Three screws, 45 degrees apart, hold a round split die in a hand threading tool and adjust its size. Radii are from the die's axis.

The die's rim is at 12.5 mm. The middle screw enters a 90-degree vee whose bottom lies at 10.2 mm; the outer two enter 90-degree dimples. Each screw runs in an M5 × 0.8 thread, tapped in zinc from 12.6 to 18.2 mm. After first touching the die it must be able to go in two more turns, to spread or close it.

Cutting torque puts up to 1,000 N across one screw at the die's rim. The user turns it with a flat screwdriver. The screw's axis is 5.2 mm above the tool's flat face, which must still lie on a bench. Oil, chips and damp are usual. Quantity: 60,000 a year.

A point that wedges a die needs hard steel, and 60,000 a year suits cold heading. So: 23MnB4 wire headed in two blows, slotted and thread-rolled, the point turned, then hardened and zinc plated. The 1,000 N gives 79 MPa of shear on the 12.7 mm² thread root.

The 90-degree cone matches the die's seats and ends in a 1 mm flat, which stands 0.5 mm off the bottom of the vee.

Length follows from the adjustment. With 10.5 mm under the head, the head stands 3 mm off the ring at first touch; two turns use 1.6 mm and leave 1.4. The thread stops 1.2 mm short of the head, and that plain part stays outside the tapped hole even then.

The mushroom head is 8 mm across, so it clears the bench by 1.2 mm. It has a slot 1 mm wide and 1.4 mm deep, and a 0.3 mm fillet where it joins the shank.

The model, in CadQuery:

```python
"""Die screw."""

import math

import cadquery as cq

SCREW_M = 5
SCREW_L = 10.5
HEAD_D, HEAD_H, HEAD_RIM, HEAD_EDGE, HEAD_FILLET = 8, 3.2, 1.7, 0.8, 0.3
DRIVE_W, DRIVE_DEPTH = 1, 1.4
POINT_D = 1  # flat of the 90 degree point


def screw_section(shank_d, end_d):
    """Half section of a die screw, its head's underside at z = 0."""
    cone = (shank_d - end_d) / 2
    crown = HEAD_H - HEAD_RIM
    crown_r = ((HEAD_D / 2) ** 2 + crown**2) / (2 * crown)
    mid_x = HEAD_D / 4
    mid_z = HEAD_H - crown_r + math.sqrt(crown_r**2 - mid_x**2)
    return (
        cq.Workplane("XZ")
        .moveTo(0, HEAD_H)
        .lineTo(0, -SCREW_L)
        .lineTo(end_d / 2, -SCREW_L)
        .lineTo(shank_d / 2, cone - SCREW_L)
        .lineTo(shank_d / 2, 0)
        .lineTo(HEAD_D / 2, 0)
        .lineTo(HEAD_D / 2, HEAD_RIM)
        .threePointArc((mid_x, mid_z), (0, HEAD_H))
        .close()
    )


def is_circle(edge, diameter):
    return edge.geomType() == "CIRCLE" and abs(edge.radius() - diameter / 2) < 1e-4


screw = screw_section(SCREW_M, POINT_D).revolve(360, (0, 0, 0), (0, 1, 0))
screw = screw.edges().filter(lambda e: is_circle(e, HEAD_D)).fillet(HEAD_EDGE)
screw = (
    screw.edges()
    .filter(lambda e: is_circle(e, SCREW_M) and abs(e.Center().z) < 1e-4)
    .fillet(HEAD_FILLET)
)

drive = cq.Workplane("XY", origin=(0, 0, HEAD_H)).box(HEAD_D, DRIVE_W, 2 * DRIVE_DEPTH)

result = screw.cut(drive)
```
